The barrel of a motorized water cannon is tilted by a worm. Two like pieces sit face to face on the barrel's hollow journal and together form the wheel. Their joint lies in the worm's plane.

- Worm: right-hand, single start, module 1.5, pitch diameter 18 mm, outside 21 mm, hardened and polished; its axis is 43 mm from the journal's.
- 46 teeth in all, for the speed.
- Journal: 51.92 mm, with 16 mm between shoulder and circlip for both pieces, and one 6 x 6 x 14 mm key across the joint.
- The housing's bore round the wheel is 74 mm.
- Torque: 38 N m rated, 44 N m at the current limit, 68 N m standing when someone leans on the nozzle.
- The worm may stand up to 0.25 mm off the joint plane under water pressure.
- Greased. 1,000 pieces a year.

Phosphor bronze runs well against a hardened worm. 44 N m at 34 mm is 1.3 kN on the teeth, too much for the point contact of a cylindrical wheel, so the rim is throated to wrap the worm.

The throat is deepest at the joint face. A small cutter can therefore reach the whole gap from that side, and each half is turned, broached and then milled there. A tooth is centred on the keyway, so one half turned over matches the other.

The teeth are 6 mm wide on each half. Their gaps run out straight over the last 0.3 mm, so that the worm clears the ends when it stands off its plane. Beyond them the rim drops to 65 mm, clear of the worm. The rim's 72.5 mm passes the 74 mm bore. The keyway is 2.8 mm deep and leaves about 3 mm of bronze under the tooth gaps.

The part in CadQuery (millimetres):

```python
"""Tilt wheel."""

import math
import cadquery as cq

EDGE = 0.5
MODULE, WORM_PD, PRESSURE_ANGLE, BACKLASH = 1.5, 18, 20, 0.15
LEAD = math.pi * MODULE
WORM_OD = WORM_PD + 2 * MODULE
WHEEL_SHIFT, THROAT_R, RIM_RISE = -0.5, WORM_PD / 2 - MODULE, MODULE / 2     # profile shift in mm; the throat's radius about the worm's axis; the rim's height over its floor
GAP_R, ROOT_R, TOOTH_W = WORM_PD / 2 + 1.25 * MODULE, 0.8, 6     # the gaps' floor from the worm's axis, its round, and the teeth's width on each half of a wheel
END_RELIEF = 0.3                          # the gaps run out straight, so that the worm clears the teeth's ends when a wheel stands off its plane
FLANK_W = TOOTH_W - END_RELIEF
WHEEL_W = 16
KEY_W = 6
KEY_WAY = 2.8
TEETH, SEAT = 46, 52
CENTRES = (TEETH * MODULE + WORM_PD) / 2 + WHEEL_SHIFT
RIM, HUB = 2 * (CENTRES - THROAT_R + RIM_RISE), 2 * (CENTRES - WORM_OD / 2)


def tan(angle):
    return math.tan(math.radians(angle))


def polar(radius, angle):
    return radius * math.cos(math.radians(angle)), radius * math.sin(math.radians(angle))


def turn(outline):
    """Revolves a closed outline of (diameter, z) about the z axis."""
    return cq.Workplane("XZ").polyline([(d / 2, z) for d, z in outline]).close().revolve(360, (0, 0), (0, 1))


def swept_angle(z, radius, side):
    """How far to one side the worm's thread, thicker by the backlash, sweeps at this radius of the wheel, at z from the worm's plane; the worm stands on +x."""
    pitch, tip, steps = TEETH * MODULE / 2, math.sqrt(GAP_R ** 2 - z ** 2), 40
    swept = []
    for k in range(steps + 1):
        out = tip + (CENTRES - radius - tip) * k / steps     # from the worm's axis toward the wheel's
        along = side * (LEAD + BACKLASH - worm_gap(2 * math.hypot(out, z))) / 2 + LEAD * math.atan2(z, out) / math.tau
        chord = math.sqrt(max(radius ** 2 - (CENTRES - out) ** 2, 0))
        swept += [side * (math.atan2(y, CENTRES - out) - (y - along) / pitch) for y in (chord, -chord)]
    return math.degrees(max(swept))


def gap_flanks(z):
    """Three points up each flank of a gap, from its round root. No gap is narrower here than farther from the joint face."""
    low, top = CENTRES - math.sqrt(GAP_R ** 2 - z ** 2) + ROOT_R, RIM / 2 + 0.3
    points = []
    for radius in (low, (low + top) / 2, top):
        left, right = (max(swept_angle(z + k / 4, radius, side) for k in range(10)) for side in (1, -1))
        wider = max(math.degrees(ROOT_R / radius) - (left + right) / 2, 0)
        points.append((polar(radius, left + wider), polar(radius, -right - wider)))
    return list(zip(*points))


def tooth_gap():
    sections = 6
    wires = []
    for z in (FLANK_W * k / sections for k in range(sections + 1)):
        left, right = gap_flanks(z)
        wires.append(
            cq.Workplane("XY", origin=(0, 0, z))
            .moveTo(*left[0])
            .threePointArc(left[1], left[2])
            .lineTo(*right[2])
            .threePointArc(right[1], right[0])
            .sagittaArc(left[0], ROOT_R)
            .close()
            .val()
        )
    gap = cq.Workplane(obj=cq.Solid.makeLoft(wires))
    return gap.faces(">Z").wires().toPending().extrude(END_RELIEF)


def wheel_bore():
    return [(SEAT + 2 * EDGE, 0), (SEAT, EDGE), (SEAT, WHEEL_W / 2 - EDGE), (SEAT + 2 * EDGE, WHEEL_W / 2)]


def worm_gap(d):
    """Width of the thread's groove at this diameter."""
    return (LEAD + BACKLASH) / 2 + (d - WORM_PD) * tan(PRESSURE_ANGLE)


gap = tooth_gap().val()
gaps = [gap.rotate((0, 0, 0), (0, 0, 1), (k + 0.5) * 360 / TEETH) for k in range(TEETH)]

half = (
    turn([(RIM, 0), (RIM, TOOTH_W), (HUB, TOOTH_W), (HUB, WHEEL_W / 2), *wheel_bore()[::-1]])
    .cut(cq.Workplane(obj=cq.Solid.makeTorus(CENTRES, THROAT_R)))
    .cut(cq.Workplane("XY").box(SEAT / 2 + KEY_WAY, KEY_W, 2 * WHEEL_W, centered=(False, True, True)))
)

result = cq.Workplane(obj=half.val().cut(*gaps).clean())
```
